Rain gets through the upright seam between two columns of covers on a wall-hung meter cabinet. We need a part that forms a gutter behind that seam, together with the steel divider beside it, and gives the left-hand cover its seat.

Measure x from the cabinet's left side, depth from its back, height from its lower edge. The divider's left face is at x 202.5. The seam lies at about x 196–198. The left cover's flange hangs into the gutter at x 194.5–196 and the right covers' flanges at x 198–202, none further back than 184 mm deep. The covers seat on a plane 205.5 mm deep.

The left cover takes M5 screws at x 184.5, heights 423, 906 and 1,389. With them out, two notches in its flange must rest on 4 mm studs at heights 300 and 540, 193 mm deep. Its sheet weighs about 6 kg (241 x 2,011 x 1.5 mm of steel). The floor is at height 4 and the top limit 2,019.5. At x 194–202.5 the floor is cut away from depth 181 forward, so that the gutter drains. Yearly need: 2,000.

One folded strip does three jobs here: gutter wall, cover seat and stud carrier. It is 1.5 mm galvanised steel, 2,014 mm long, so it runs from the floor to 1.5 mm below the top limit without a joint. The turret and brake make it without dedicated dies, and it is powder coated with the welded cabinet.

A flat foot lies on the divider for spot welds. From there the sheet slopes out at 45° to x 194 and runs forward, leaving a channel 8.5 mm wide. That holds the flanges of both covers, with 0.5 mm beside the left one. The slope starts far enough back to pass behind the flanges' ends.

At the front the strip turns left into a 21 mm flange on the covers' plane. Its three screw holes are extruded before tapping, which gives 3 mm of M5 thread in 1.5 mm sheet. Two 4 mm holes in the web take pressed studs that point into the gutter, where the cover's notches come down on them.

CAD program (CadQuery, mm):

```python
"""Gutter strip. With the divider it forms the gutter under the upright seam.

It lies on its back: X from the cabinet's left side, Y is the height, Z the depth from the back.
"""

import math
import cadquery as cq

T = 1.5  # sheet
BEND = 2 * T  # from the cabinet's top down to the strip's upper end
LONG_R = 3
GUTTER_R = 6
HEIGHT = 2021
FACE = 207  # outer face of the covers
SEAT = FACE - T  # front of the flanges that they lie on
BODY_TOP = HEIGHT - BEND
FLOOR_Z = 2.5
DIVIDER_X = 202.5
GUTTER_X, GUTTER_FLANGE_X, GUTTER_D, GUTTER_FOOT_D = 194, 173, 183, 160
PITCH = 483
SOCKETS = [734 + k * PITCH for k in range(3)]
SEAM_SCREW_X, COVER_SCREW_DZ = 184.5, -311
SEAM_SCREWS = [(SEAM_SCREW_X, s + COVER_SCREW_DZ) for s in SOCKETS]
BLANK_STUD = 4
HOOK_Z = -14
COVER_STUDS = [(z, FACE + HOOK_Z) for z in (300, 540)]
THREAD = 5
# As high as the sheet is thick, if the hole's metal gives so much.
COLLAR_HEIGHT = min(T, 0.22 * THREAD + 0.4 * T)

# Both faces of the sheet in X and Z, with a 45 degree slope between the uprights
SLOPE_Z = GUTTER_D - (DIVIDER_X - GUTTER_X)
MITRE = T * math.tan(math.radians(22.5))
GUTTER_LINE = [
    (DIVIDER_X, GUTTER_FOOT_D),
    (DIVIDER_X, SLOPE_Z),
    (GUTTER_X, GUTTER_D),
    (GUTTER_X, SEAT),
    (GUTTER_FLANGE_X, SEAT),
]
BACK_LINE = [
    (DIVIDER_X - T, GUTTER_FOOT_D),
    (DIVIDER_X - T, SLOPE_Z - MITRE),
    (GUTTER_X - T, GUTTER_D - MITRE),
    (GUTTER_X - T, SEAT - T),
    (GUTTER_FLANGE_X, SEAT - T),
]

# Sheet with its bends along Y
y0, y1 = FLOOR_Z + T, BODY_TOP
strip = (
    cq.Workplane("XZ", origin=(0, y0, 0))
    .polyline(GUTTER_LINE + BACK_LINE[::-1])
    .close()
    .extrude(-(y1 - y0))
)

bends = [
    (GUTTER_LINE[1], GUTTER_R + T),
    (BACK_LINE[1], GUTTER_R),
    (GUTTER_LINE[2], GUTTER_R),
    (BACK_LINE[2], GUTTER_R + T),
    (GUTTER_LINE[3], LONG_R + T),
    (BACK_LINE[3], LONG_R),
]
for (x, z), radius in bends:
    corner = cq.selectors.NearestToPointSelector((x, (y0 + y1) / 2, z))
    strip = strip.edges("|Y").edges(corner).fillet(radius)

# Extruded, tapped holes; each collar stands behind the flange
foot = SEAT - T - COLLAR_HEIGHT
collars = (
    cq.Workplane("XY", origin=(0, 0, foot))
    .pushPoints(SEAM_SCREWS)
    .circle((THREAD + T) / 2)
    .extrude(COLLAR_HEIGHT)
)
threads = (
    cq.Workplane("XY", origin=(0, 0, foot))
    .pushPoints(SEAM_SCREWS)
    .circle(THREAD / 2)
    .extrude(SEAT - foot)
)
strip = strip.union(collars).cut(threads)

studs = (
    cq.Workplane("YZ", origin=(GUTTER_X - T, 0, 0))
    .pushPoints(COVER_STUDS)
    .circle(BLANK_STUD / 2)
    .extrude(T)
)
strip = strip.cut(studs)

result = strip
```
